On the shaft of a robot's elbow motor, this gear drives a wheel of 82 teeth, module 2, whose axis is 105 mm away and whose teeth lie 29 to 49 mm from the motor's flange. The 19 mm shaft has a shoulder at 8 mm, ends at 40 mm, and carries a 6 × 6 × 25 mm key and an M6 end thread with a 25 mm washer, 2 mm thick; torque reaches 23 N m at up to 3,000 rpm, reversing all day in grease. The gear turns in a 60 mm bore with its floor at 54 mm, and 600 are made a year.

A centre distance of 105 mm at module 2 leaves 23 teeth, with tips at 50 mm. The peak tooth force is 23/0.023 = 1,000 N. Each tooth meets the wheel far more often than the wheel's teeth meet it, so the pinion is 16MnCr5, hobbed, carburised and ground in the bore.

The teeth run from 28 to 50 mm, 1 mm past the wheel at each end, so small errors in position cost no contact. Toward the motor is a 34 mm hub. It is smaller than the 41 mm root circle, so the hob runs out freely.

The 19 mm bore ends at 41 mm, 1 mm beyond the shaft. The washer therefore presses on the pinion and holds it against the shaft's shoulder. A 27 mm counterbore sinks washer and screw head, and 7 mm of metal remains under the teeth there.

The part in CadQuery (millimetres):

```python
"""Elbow pinion."""

import math
import cadquery as cq


def polar(r, angle):
    return r * math.cos(math.radians(angle)), r * math.sin(math.radians(angle))


LEAD = 0.5  # lead-in chamfer
KEYS = {4: (4, 2.5, 0.2), 5: (5, 3, 0.3), 6: (6, 3.5, 0.3), 10: (8, 5, 0.5)}  # DIN 6885, by width: height, depth in the shaft, chamfer
BACKLASH = 0.1
ELBOW_MOTOR = dict(shaft=19, collar=8, tip=40, key=(6, 25), washer=(25, 2))
SMALL = dict(module=2, pinion=23, teeth=(29, 49), hub=34, motor=ELBOW_MOTOR)  # J3


def keyway_top(d, width):
    return d / 2 - KEYS[width][1] + KEYS[width][0] + 0.3


def half_tooth(module, teeth, r):
    """Half the angle that an involute tooth of 20 degrees takes up at a radius."""
    pitch, pressure = module * teeth / 2, math.radians(20)
    roll = math.acos(min(pitch * math.cos(pressure) / r, 1))
    return math.degrees((math.pi * module / 2 - BACKLASH) / (2 * pitch) + math.tan(pressure) - pressure - math.tan(roll) + roll)


def tip_d(module, teeth):
    return module * (teeth + 2)


def cut_teeth(body, module, teeth, low, high):
    """Cuts the gaps of a spur gear; a tooth is left on +x."""
    root, tip = module * (teeth / 2 - 1.25), module * (teeth / 2 + 1.1)
    foot = module * teeth / 2 * math.cos(math.radians(20))
    radii = (foot, (2 * foot + tip) / 3, tip)
    left = [polar(r, half_tooth(module, teeth, r)) for r in radii]
    right = [polar(r, 360 / teeth - half_tooth(module, teeth, r)) for r in radii]
    floor = [polar(root, a) for a in (360 / teeth - half_tooth(module, teeth, foot), half_tooth(module, teeth, foot))]
    gap = (
        cq.Workplane("XY", origin=(0, 0, low))
        .moveTo(*left[0])
        .threePointArc(left[1], left[2])
        .lineTo(*right[2])
        .threePointArc(right[1], right[0])
        .lineTo(*floor[0])
        .lineTo(*floor[1])
        .close()
        .extrude(high - low)
    )
    for k in range(teeth):
        body = body.cut(gap.rotate((0, 0, 0), (0, 0, 1), 360 * k / teeth))
    return body


j = SMALL
m = j["motor"]
collar, shaft, key_width = m["collar"], m["shaft"], m["key"][0]
low, end = j["teeth"][0] - 1, j["teeth"][1] + 1
seat = m["tip"] + 1
hub_r, tip_r = j["hub"] / 2, tip_d(j["module"], j["pinion"]) / 2
bore_r, washer_r = shaft / 2, (m["washer"][0] + 2) / 2

gear = (
    cq.Workplane("XZ")
    .polyline([
        (hub_r - LEAD, collar),
        (hub_r, collar + LEAD),
        (hub_r, low),
        (tip_r - LEAD, low),
        (tip_r, low + LEAD),
        (tip_r, end - LEAD),
        (tip_r - LEAD, end),
        (washer_r + LEAD, end),
        (washer_r, end - LEAD),
        (washer_r, seat),
        (bore_r + LEAD, seat),
        (bore_r, seat - LEAD),
        (bore_r, collar + LEAD),
        (bore_r + LEAD, collar),
    ])
    .close()
    .revolve(360, (0, 0, 0), (0, 1, 0))
)

keyway = cq.Workplane("XY", origin=(0, 0, collar)).box(
    keyway_top(shaft, key_width), key_width, seat - collar, centered=(False, True, False)
)
gear = gear.cut(keyway)
gear = cut_teeth(gear, j["module"], j["pinion"], low, end)

result = gear
```
